An upright wall is needed between the hot side of a vacuum oven and its electrical bay.

Datum: inner face of the case's front wall (y = 0, rearward) and underside of the case (z = 0).
- It joins the front and back walls, 601 mm apart. Base rims cover these walls up to z = 40; their upper bends start at z = 651.5.
- The chamber, at up to 200 °C behind 45 mm of wool, slides in from the rear. Its wool ends 20 mm from this wall's face, and the rear opening starts 15 mm from it.
- Two nipples, 14 mm hexagon, are screwed into the chamber from the bay at y = 118, z = 468 and y = 268, z = 410.
- Three wire bushings for 20 mm holes: y = 563, z = 180 and 370; y = 43, z = 65.
- On the bay side: a 2 kg relay plate, middle at y = 318, z = 245, with four 4.2 mm tapping screws on 270 x 250 mm; three M5 earth studs at y = 498, z = 130, 170 and 210.
- 1,000 a year.

The wall carries only about 2 kg of electrical parts, so 1.5 mm DC01 steel is used, laser-cut and folded into a shallow channel 601 mm wide and 608 mm high.

Its two upright flanges, 20 mm deep, join the front and back walls. They turn toward the bay. Turned the other way, they would stand 3.5 mm into the rear opening and leave the chamber's wool only 1.5 mm to slide past.

The height runs from z = 42 to 650. That clears the base's rims by 2 mm and the upper bends of the walls by 1.5 mm, so the flanges lie flat.

The nipples pass through 36 mm holes. A 14 mm hexagon is 16.2 mm across its corners, which leaves 9.9 mm all round for the socket that turns it.

Three 20 mm holes take the wire bushings, and four 3.3 mm pilot holes the relay plate's screws. The three earth studs are welded to the plain sheet and need no holes. The wall is powder-coated with the welded case; the studs' threads and feet are masked, as powder there would insulate the earth leads.

The part in CadQuery (millimetres):

```python
"""Partition, lying flat: x points rearward, y up and z toward the chamber.

The origin is the middle of the face toward the chamber, at y = 300.5, z = 346 from the brief's datum.
The places listed below count from the oven's door face and the floor: 62 more than the brief's y, 70 more than its z.
"""

import cadquery as cq

H = 657
CASTOR_H = 70
TOP = CASTOR_H + H
CASE_Y, BACK_Y = 60, 665  # front and back of the case
YM = (CASE_Y + BACK_Y) / 2
SKIN, WALL, LAP = 1.5, 2, 20  # outer sheet, end walls, spot-welded laps; each bends at one thickness
PARTITION_H = 608
PARTITION_Z = TOP - 7 - PARTITION_H / 2
PILOT = 3.3
VENT_Z = 538
EXTENSION_HOLE = 36  # passes a nipple and the socket that turns it
VENT_LINE = (180, VENT_Z)
GAUGE_LINE = (330, 480)
PLATE_AT = (380, 315)
PLATE_SCREWS = (270, 250)
GROMMETS = [(625, 250), (625, 440), (105, 135)]


def channel(length, w, depth, t, r):
    """A sheet under z = 0, with two flanges along y folded down."""
    base = cq.Workplane("XY", origin=(0, 0, -depth))
    outer = (
        base.box(w, length, depth, centered=(True, True, False))
        .edges("|Y and >Z")
        .fillet(r + t)
    )
    inner = (
        base.box(w - 2 * t, length, depth - t, centered=(True, True, False))
        .edges("|Y and >Z")
        .fillet(r)
    )
    return outer.cut(inner)


wall = channel(PARTITION_H, BACK_Y - CASE_Y - 2 * WALL, LAP, SKIN, SKIN)
face = cq.Workplane("XY", origin=(-YM, -PARTITION_Z, 0))

result = (
    wall.copyWorkplane(face)
    .pushPoints([VENT_LINE, GAUGE_LINE])
    .hole(EXTENSION_HOLE)
    .copyWorkplane(face)
    .pushPoints(GROMMETS)
    .hole(20)
    .copyWorkplane(face)
    .center(*PLATE_AT)
    .rarray(*PLATE_SCREWS, 2, 2)
    .hole(PILOT)
)
```
